Six wire brushes, 0.3 mm thick, must stay over six slip ring tracks while they are soldered and while the drum turns. This part guides them. Datum: middle of the face that lies on the brushes' circuit board; the drum's axis is 39 mm away at x = 0 and runs along y.

- Tracks at y = ±1, ±3 and ±5; each leg within 0.2 mm of its track's middle.
- Brush legs leave the board at x = ±2.5 and spread outwards towards the drum; they meet their tracks 7.6 mm from the board.
- Drum barriers turn at radius 35.
- Board: 25.4 × 12.6, with M2 screws at x = ±10.5, y = 0, and 2 mm dowels at x = ±10.2, y = 3.6.
- Pin tails stand 0.7 mm out of the board along x = 5.25, y = ±3.1.
- It passes a 26 × 14 window with 3 mm corners.
- 60 V between neighbours; 400 a year.

Neighbouring brushes carry different circuits, so the comb is an insulator: phenolic laminate, which saws and drills cleanly.

Six slits of 0.4 mm give the 0.3 mm wire 0.05 mm of play on each side. But a brush can lean in its slit, by 0.1 mm over the 3.5 mm depth. At the track, 4.1 mm beyond the comb, its leg is then 0.05 + 0.1 × 4.1 / 3.5 = 0.17 mm off. That leaves only 0.03 mm of the 0.2 mm for position errors, which is too little, so a gauge with grooves at y = ±1, ±3 and ±5 must hold the legs' ends while the brushes are soldered. Between slits stand walls of 1.6 mm. A 16 mm saw cuts all six in one set-up. Its round path makes each slit 6 mm long at the board and 14 mm at the drum side, following the legs as they spread.

The block is 4.5 mm thick at its ends, for the M2 threads and dowels. The middle 16.6 mm is set back to 3.5, which leaves 0.5 mm to the turning barriers.

The outline matches the board, so both pass the window together. A slot 1.2 mm deep makes room for the pin tails. The outline and holes are milled and drilled from the same datum faces as the slits.

CAD program (CadQuery, mm):

```python
"""Brush comb."""

import cadquery as cq

RUN_GAP = 0.5           # between rotor and stator faces
TOOL_H = 18.5
RING_H = 21
RING_Z = TOOL_H + RUN_GAP
DOWEL_FIT = 0.02       # dowels are this tight in one piece and this free in the other
STATOR_COVER_Z = RING_Z + RING_H / 2
TRACK_PITCH = 2
CONTACT_Z = [STATOR_COVER_Z + TRACK_PITCH * (k - 2.5) for k in range(6)]
BOARD_W = 25.4
BOARD_H = 12.6
BOARD_R = 2.5
BOARD_SCREW_X = 10.5
BOARD_SCREWS = [(-BOARD_SCREW_X, 0), (BOARD_SCREW_X, 0)]
BOARD_DOWELS = [(x, 3.6) for x in (-10.2, 10.2)]        # both near one edge: comb and board fit together one way round only
BOARD_SLOTS = [STATOR_COVER_Z - z for z in CONTACT_Z]
HEADER_X = 5.25
COMB_T, COMB_MIDDLE_T, COMB_MIDDLE_W = 4.5, 3.5, 16.6
SLIT_W, SLIT_SAW_D, SLIT_SAW_Z = 0.4, 16, -7.4
TAIL_ROOM_L, TAIL_ROOM_W, TAIL_ROOM = 9, 2.5, 1.2
COMB_DOWEL_D = 2
COMB_DOWEL_MOUTH = 2.5                          # 90 degree countersink
COMB_THREAD_D, COMB_THREAD_MOUTH = 2, 2.3       # 90 degree countersink


comb = (
    cq.Workplane("XY")
    .rect(BOARD_W, BOARD_H)
    .extrude(-COMB_T)
    .edges("|Z")
    .fillet(BOARD_R)
)

# The middle is set back from the drum's barriers
comb = comb.cut(
    cq.Workplane("XY", origin=(0, 0, -COMB_MIDDLE_T))
    .rect(COMB_MIDDLE_W, 2 * BOARD_H)
    .extrude(-COMB_T)
)

for y in BOARD_SLOTS:
    comb = comb.cut(
        cq.Workplane("XZ", origin=(0, y, SLIT_SAW_Z))
        .circle(SLIT_SAW_D / 2)
        .extrude(SLIT_W / 2, both=True)
    )

# Room for the header's tails
comb = (
    comb.pushPoints([(HEADER_X, 0)])
    .slot2D(TAIL_ROOM_L, TAIL_ROOM_W, 90)
    .cutBlind(-TAIL_ROOM)
)

comb = (
    comb.pushPoints(BOARD_SCREWS)
    .cskHole(COMB_THREAD_D, COMB_THREAD_MOUTH, 90)
    .pushPoints(BOARD_DOWELS)
    .cskHole(COMB_DOWEL_D + DOWEL_FIT, COMB_DOWEL_MOUTH, 90)
)

result = comb
```
